This part ties together the cart of a tall 32 kg lamp tower, indoors on wet-mopped floors. Its top lies 138 mm above the floor, and weight this low is welcome. Measure from the axis, anticlockwise from the first caster arm. Four arms, 72 mm wide, lie on top every 90 degrees, each with M8 bolts at 62 and 112 mm; the outer bolt pulls 1.1 kN at worst. Three pillars take M6 screws at 140 mm, at 45, 160 and 290 degrees. Six drum brackets take M5 screws at 143.3 mm, at 25, 65, 115, 150, 300 and 335 degrees; they must shift 2 mm either way, and fingers must reach them from below. The rolled drum round it has a 321 mm bore, up to 0.8 mm a side out of round, with a weld bead at 35 degrees. At 225 degrees a shoe needs 80 mm of toe room. 200 a year.

Weight is wanted here, so I use S235 steel, 8 mm thick; aluminium of the same size would weigh a third. Every feature is a through-hole or an outline, so laser cutting makes the whole part, and powder coating protects it from wet floors.

The disc is 315 mm across. That leaves 3 mm to the drum all round, more than its 0.8 mm error, and a 7 mm radius relief clears the weld bead. The M8 and M6 holes have normal clearance. The six bracket holes are 9 mm for M5 screws, which gives the 2 mm of shift either way; they need wide washers.

Three 50 mm holes at 45, 135 and 315 degrees let fingers through to the brackets, and lie between the arms. Toward 225 degrees the plate is cut away to 67 mm from the axis, which gives about 93 mm of toe room. The cut's edges stay 4 mm outside the neighbouring arms. A 104 mm bore opens the middle.

The part in FreeCAD (millimetres):

```python
"""Base plate."""

import FreeCAD as App
import Part
from FreeCAD import Vector
from math import cos, radians, sin, sqrt

CLEARANCE = {3: 3.4, 4: 4.5, 5: 5.5, 6: 6.6, 8: 9}


def polar(radius, angle):
    return Vector(radius * cos(radians(angle)), radius * sin(radians(angle)), 0)


QUARTERS = range(0, 360, 90)
ARM_BOLTS = (62, 112)
DRUM_R = 162.5
DRUM_T = 2
DRUM_BORE = DRUM_R - DRUM_T
DRUM_SEAM = 35
DRUM_SCREW_ANGLES = (25, 65, 115, 150, 300, 335)
BASE_T, BASE_BITE_AT, BASE_BITE_R, BASE_BORE, SEAM_RELIEF = 8, 40, 25, 104, 7
DISC_R = DRUM_BORE - 3
ANGLE_W = 16
ANGLE_HOLE = 17
ANGLE_FLOAT_HOLE = 9
ANGLE_R = sqrt(DRUM_BORE**2 - (ANGLE_W / 2) ** 2)
ANGLE_SCREWS = [polar(ANGLE_R - ANGLE_HOLE, a) for a in DRUM_SCREW_ANGLES]
HAND_HOLE_D, HAND_HOLES = 50, [polar(97, a) for a in (45, 135, 315)]  # fingers reach the drum brackets through these
PILLARS = [polar(140, a) for a in (45, 160, 290)]


def frame_disc(bore, thickness):
    """A ring inside the drum, with holes for the pillars and a relief for the bead of the drum's seam."""
    disc = Part.makeCylinder(DISC_R, thickness)
    disc.rotate(Vector(0, 0, 0), Vector(0, 0, 1), 225)  # the cylinder's seam edge falls in the toe room
    cuts = [Part.makeCylinder(bore / 2, thickness)]
    cuts.append(Part.makeCylinder(SEAM_RELIEF, thickness, polar(DRUM_R, DRUM_SEAM)))
    cuts += [Part.makeCylinder(CLEARANCE[6] / 2, thickness, p) for p in PILLARS]
    return disc.cut(cuts)


# Carries the caster arms, the pillars and the drum
plate = frame_disc(BASE_BORE, BASE_T)

# toe room at 225 degrees
bite_corner = -BASE_BITE_AT - DRUM_R
bite = Part.makeBox(DRUM_R, DRUM_R, BASE_T, Vector(bite_corner, bite_corner, 0))
bite = bite.makeFillet(BASE_BITE_R, [e for e in bite.Edges if e.BoundBox.ZLength > BASE_T / 2])

cuts = [bite]
cuts += [Part.makeCylinder(CLEARANCE[8] / 2, BASE_T, polar(r, a)) for a in QUARTERS for r in ARM_BOLTS]
cuts += [Part.makeCylinder(ANGLE_FLOAT_HOLE / 2, BASE_T, p) for p in ANGLE_SCREWS]
cuts += [Part.makeCylinder(HAND_HOLE_D / 2, BASE_T, p) for p in HAND_HOLES]

result = plate.cut(cuts)
Part.show(result)
```
